Four of these carry a camera cage of about 42 g above a quadcopter's metal plate and keep rotor vibration, around 530 Hz in hover, out of the picture. The plate is 1.5 mm thick with a 3.6 mm hole for each. The cage's foot stops 2.5 mm above the plate; the ball seats 2.8 mm above the plate, on the floor of a recess in the foot, 0.3 mm deep and 5.0 mm in diameter. A screw with a 2.2 mm shoulder passes up through the middle; its 4.6 mm head stops 0.7 mm below the plate, and neither screw nor foot may touch the plate. They are pushed in by hand from above, 80,000 a year.

Natural rubber, compression moulded, is soft and springs back well. The screw fixes the gap, so free height sets the preload: the ball above the plate is 3.1 mm tall and is squeezed to 2.8, a tenth, which keeps the foot from rattling.

The ball bulges to 6.0 mm and ends in a 4.6 mm flat that drops into the foot's recess and centres it. A neck fills the 3.6 mm hole, leaving 0.7 mm of rubber between screw and plate. Below is a flange 5.0 mm across and 0.8 mm thick, squeezed by 0.1 under the screw's head, so upward pulls meet rubber too. The flange tapers downward to let it be pushed through the hole. How much vibration gets through has to be measured in flight.

The model, in build123d:

```python
"""Damper. A ball above the plate, a neck in it and a flange below; z = 0 is the plate's underside."""

from build123d import *

PLATE_T = 1.5
DAMPER_HOLE = 3.6
DAMPER_D, DAMPER_H, DAMPER_FLANGE_D, DAMPER_FLANGE_T = 6.0, 3.1, 5.0, 0.8
SHOULDER_D = 2.2

bore, neck, top = SHOULDER_D / 2, DAMPER_HOLE / 2, PLATE_T + DAMPER_H
with BuildPart() as damper:
    with BuildSketch(Plane.XZ):
        with BuildLine():
            Polyline((DAMPER_D / 2 - 0.7, top), (bore, top), (bore, -DAMPER_FLANGE_T), (DAMPER_FLANGE_D / 2 - 0.3, -DAMPER_FLANGE_T), (DAMPER_FLANGE_D / 2, 0), (neck, 0), (neck, PLATE_T), (DAMPER_D / 2 - 0.7, PLATE_T))
            ThreePointArc((DAMPER_D / 2 - 0.7, PLATE_T), (DAMPER_D / 2, PLATE_T + DAMPER_H / 2), (DAMPER_D / 2 - 0.7, top))
        make_face()
    revolve(axis=Axis.Z)

result = damper.part
```
